At each end of a gas regulator, one block carries gas between the panel below and the regulator's body. Heights are from the panel; distances from the joint with the body; x from the centre line.

- Panel port: 22.5 from the joint, 4.6 bore, C-seal recess 7.4 × 0.6. M4 panel screws pass down at x ±10.9 beside it.
- Body: 4.6 mm passage at height 13, with a metal seal round it in an 8 × 1 recess, pressed by the block's flat face; threads for M4 × 12 bolts at x ±9.2, heights 4.5 and 21.5, needing 5 mm engagement; 3 mm dowels at x ±9.2, height 13, standing out 3.5.
- An 8 mm spacer under the panel screws, top at 25.4, held by M3 screws at x ±4.6, 22.5 from the joint. Its 1.8 mm leak-test hole is at x 2.7, 26.9 from the joint.
- Panel position: 28.6 wide, ending 29 from the joint.
- Corrosive gas, 1 MPa proof, no plugs. 3,000 a year.

Two straight holes make the passage: one up from the panel port, one in from the joint. Both start at a sealed face, so nothing needs plugging. The block is milled from 316L and electropolished for the gas, with joint face and seal floor lapped.

Seen from the side it is a step: 30 mm high at the joint to hold the upper bolts, 17.4 mm at the outer end to carry the spacer. Bolt heads sink 22 mm from the end, leaving 7 mm under the head and 5 mm of bolt for the body. The upper bores are 7.5 mm, which clears the ledge by 0.35 mm; the lower are 8 mm and leave 0.5 mm over the underside. The panel screws cross these lower bores, so the bolts must go in first.

A shallow groove joins the C-seal recess to the leak-test hole. The dowel holes are reamed to 3.02 mm for a sliding fit.

The part in CadQuery (millimetres):

```python
"""Port block."""

import math

import cadquery as cq

LENGTH = 105
WIDTH = 28.5
PORT_PITCH, PORT_D, CSEAL_D, CSEAL_DEEP = 92, 4.6, 7.4, 0.6
MOUNT_PITCH, M4_CLEAR = 21.8, 4.5
BLOCK_L, DECK, LEDGE, LEDGE_L, EDGE = 29, 30, 17.4, 11.5, 0.2
BODY_L = LENGTH - 2 * BLOCK_L
PORT_Y, RISER_Y = (BODY_L - PORT_PITCH) / 2, LEDGE_L - BLOCK_L
GAS_Z, GAS_D = 13, 4
BOLT_PITCH, LOW_BOLT_Z, LOW_BORE = 18.4, 4.5, 8
HIGH_BOLT_Z, HIGH_BORE, BOLT_GRIP = 2 * GAS_Z - LOW_BOLT_Z, 7.5, 7
LOW_BOLTS, HIGH_BOLTS = ([(s * BOLT_PITCH / 2, z) for s in (-1, 1)] for z in (LOW_BOLT_Z, HIGH_BOLT_Z))
MOUNTS = [(s * MOUNT_PITCH / 2, PORT_Y) for s in (-1, 1)]
SPACER_PITCH = 9.2
SPACER_SCREWS = [(s * SPACER_PITCH / 2, PORT_Y) for s in (-1, 1)]
LEAK_PORT, LEAK_D = (2.7, 2.1 - BLOCK_L), 1.8
LEAK_W, LEAK_DEEP = 1.5, 0.3  # helium grooves
DOWELS = [(s * BOLT_PITCH / 2, GAS_Z) for s in (-1, 1)]  # they hold both undersides in one plane
DOWEL_SLIP = 3.02
DOWEL_DRILL, DOWEL_REAMED = (2.8, 5.6), 5
SPACER_TAP = (3, 0.5, 4, 5)


def rod(d, depth):
    return cq.Workplane("XY").circle(d / 2).extrude(-depth)


def drilled(d, depth):
    """A blind hole down from z = 0, with its 118 degree point."""
    return (
        cq.Workplane("XZ")
        .polyline([(0, 0), (d / 2, 0), (d / 2, -depth), (0, -depth - 0.3 * d)])
        .close()
        .revolve(360, (0, 0, 0), (0, 1, 0))
    )


def tapped(d, pitch, thread, depth):
    return drilled(d - pitch, depth).union(rod(d, thread))


def dowel_hole(d):
    return drilled(*DOWEL_DRILL).union(rod(d, DOWEL_REAMED))


front = cq.Workplane("XZ", origin=(0, -BLOCK_L, 0))
top = cq.Workplane("XY", origin=(0, 0, DECK))

block = (
    cq.Workplane("YZ")
    .polyline([(0, 0), (0, DECK), (RISER_Y, DECK), (RISER_Y, LEDGE), (-BLOCK_L, LEDGE), (-BLOCK_L, 0)])
    .close()
    .extrude(WIDTH / 2, both=True)
)
for bolts, bore in ((LOW_BOLTS, LOW_BORE), (HIGH_BOLTS, HIGH_BORE)):
    block = block.copyWorkplane(front).pushPoints(bolts).cboreHole(M4_CLEAR, bore, BLOCK_L - BOLT_GRIP)
block = block.faces("<Y").edges("%CIRCLE").chamfer(EDGE)

block = block.cut(
    cq.Workplane("ZX").pushPoints([(z, x) for x, z in DOWELS]).eachpoint(dowel_hole(DOWEL_SLIP).val(), True)
)
block = block.copyWorkplane(top).pushPoints(MOUNTS).hole(M4_CLEAR)
block = block.copyWorkplane(top).pushPoints([LEAK_PORT]).hole(LEAK_D)
block = block.cut(
    cq.Workplane("XY", origin=(0, 0, LEDGE)).pushPoints(SPACER_SCREWS).eachpoint(tapped(*SPACER_TAP).val(), True)
)

port = drilled(PORT_D, GAS_Z + 1).union(rod(CSEAL_D, CSEAL_DEEP))
block = block.cut(cq.Workplane("YX", origin=(0, PORT_Y, 0)).eachpoint(port.val(), True))
gas = drilled(GAS_D, -PORT_Y)
block = block.cut(cq.Workplane("ZX", origin=(0, 0, GAS_Z)).eachpoint(gas.val(), True))

leak_x, leak_y = LEAK_PORT[0], LEAK_PORT[1] - PORT_Y
groove = (
    cq.Workplane("XY", origin=(leak_x / 2, PORT_Y + leak_y / 2, 0))
    .slot2D(math.hypot(leak_x, leak_y) + LEAK_W, LEAK_W, math.degrees(math.atan2(leak_y, leak_x)))
    .extrude(LEAK_DEEP)
)
result = block.cut(groove)
```
